Rear wing of a toy sports car, 200,000 a year.

- It sits on the rear body. Datum: centre plane x, rear axle y (rearward positive), floor z, in mm.
- The body has two upright slots, 1.2 × 4.1, at (±40.1, 19.5), where its surface is at about z 42.
- On the centre line the body has a fin, 1.2 thick at its top, which is at z 55.5 and ends at y 20.5. The wing should carry on that line.
- The raised roof comes back to about y -5; stay behind y 0.
- Children will pick up the whole 400 g toy by it, so allow 4 N anywhere along the span.
- No sharp or loose bits; indoor use.

One moulding in ABS does blade, end plates and centre pylon, and it bonds well to an ABS body. Every face opens up or down, so a plain two-plate mould is enough.

The blade is 81 mm wide, about 12 mm deep and 1.2 to 1.9 mm thick. The pylon halves its span: 4 N midway between pylon and end plate gives 4 × 38 / 4 = 38 N mm, which is under 10 MPa in the blade.

The end plates are 1.8 mm thick at the top and run forward to the slots. A tab of 1.1 × 4 mm under each one places the wing, with 0.05 mm a side for glue. The undersides of plates and pylon follow the body with a 0.04 mm gap, so the glue also holds along these seats. The pylon starts 0.9 mm behind the fin's top edge and carries its line to the blade.

The model, in CadQuery:

```python
"""Wing."""

import math
import cadquery as cq

DRAFT = 1
FINE = 0.6  # draft on ribs, bosses and seats
HAUNCH = {
    0: [(-90, 56), (-25, 55.4), (-5, 53.5), (10, 49.8), (28, 43), (46, 35)],
    21: [(-90, 55.4), (-25, 54.8), (-5, 52.6), (10, 48.2), (28, 41.2), (46, 33.5)],
    28: [(-90, 55), (-25, 48.3), (-5, 45), (12, 42.6), (28, 39.6), (46, 32.5)],
    34: [(-90, 61), (-50, 54), (-25, 48.6), (0, 44.6), (22, 42), (46, 32)],
    36: [(-90, 42.5), (-50, 42.6), (-25, 44), (0, 44.7), (22, 42), (46, 31)],
    42: [(-90, 39), (-45, 40), (-22, 42.3), (0, 44.4), (20, 41.5), (46, 29)],
    45: [(-90, 35), (-45, 37), (-22, 40), (0, 42), (20, 38.5), (46, 27)],
    48: [(-90, 30), (-45, 32), (-22, 35), (0, 37), (20, 33), (46, 24)],
}
WING_Z = 55.5
WING_X = 41
WING_PEG = (WING_X - 0.9, 19.5)
WING_SECTION = [(26, 53.9), (26, 55.1), (36, WING_Z), (45, 56), (45, 54.6), (36, 53.6)]
WING_PLAN = [(0, 32.5), (20, 31), (WING_X - 0.5, 27), (WING_X - 0.5, 39), (20, 43), (0, 44)]
WING_PLATE = [(26.5, 56), (40, 56), (36.5, 47.5), (23.5, 43), (23, 36), (15.5, 36), (16.5, 44)]
PYLON = [(21.4, WING_Z), (40, WING_Z), (33, 47), (30, 40), (22, 40)]


def tan(angle):
    return math.tan(math.radians(angle))


def twin(half):
    """A symmetric outline from its half at +x."""
    return half + [(-x, y) for x, y in reversed(half) if x]


def panel(profiles, bottom, shift=(0, 0, 0), flank=34):
    """A creased body panel, lofted across the car through curved profiles; with shift, the room under it."""
    wires = []
    for station in sorted({side * x for x in profiles for side in (1, -1)}):
        x = station - math.copysign(shift[0] * min(1, (station / flank) ** 2), station)

        def place(y, z):
            return cq.Vector(x * (1 - (z - bottom) * tan(DRAFT) / flank), y + shift[1], z - shift[2])

        rows = profiles[abs(station)]
        top = [place(y, z) for y, z in rows]
        front = place(rows[0][0] - (rows[0][1] - bottom) * tan(2 * DRAFT), bottom)
        rear = place(rows[-1][0], bottom)
        wires.append(
            cq.Wire.assembleEdges(
                [
                    cq.Edge.makeSpline(top),
                    cq.Edge.makeLine(top[-1], rear),
                    cq.Edge.makeLine(rear, front),
                    cq.Edge.makeLine(front, top[0]),
                ]
            )
        )
    return cq.Workplane(obj=cq.Solid.makeLoft(wires, True))


def slab(x0, x1):
    """An upright slab along the car, thinner towards the bottom."""
    return (
        cq.Workplane("XY", origin=((x0 + x1) / 2, 27.5, 56))
        .rect(x1 - x0, 35)
        .extrude(-21, taper=FINE)
    )


body = panel(HAUNCH, 0, (-0.04, 0, -0.044))

blade = (
    cq.Workplane("YZ")
    .polyline(WING_SECTION)
    .close()
    .extrude(45, both=True)
    .intersect(cq.Workplane("XY").workplane(offset=50).polyline(twin(WING_PLAN)).close().extrude(10))
)

plate = (
    cq.Workplane("YZ")
    .workplane(offset=WING_X - 2)
    .polyline(WING_PLATE)
    .close()
    .extrude(3)
    .edges("|X")
    .filter(lambda e: e.Center().z > 47)
    .fillet(1)
    .intersect(slab(WING_X - 1.8, WING_X))
    .cut(body)
)

pylon = (
    cq.Workplane("YZ")
    .polyline(PYLON)
    .close()
    .extrude(2, both=True)
    .intersect(slab(-1.1, 1.1))
    .cut(body)
)

wing_tab = cq.Workplane("XY", origin=(*WING_PEG, 38.4)).rect(1.1, 4).extrude(43 - 38.4)

wing = (
    blade.union(plate)
    .union(plate.mirror("YZ"))
    .union(pylon)
    .union(wing_tab)
    .union(wing_tab.mirror("YZ"))
)

result = wing
```
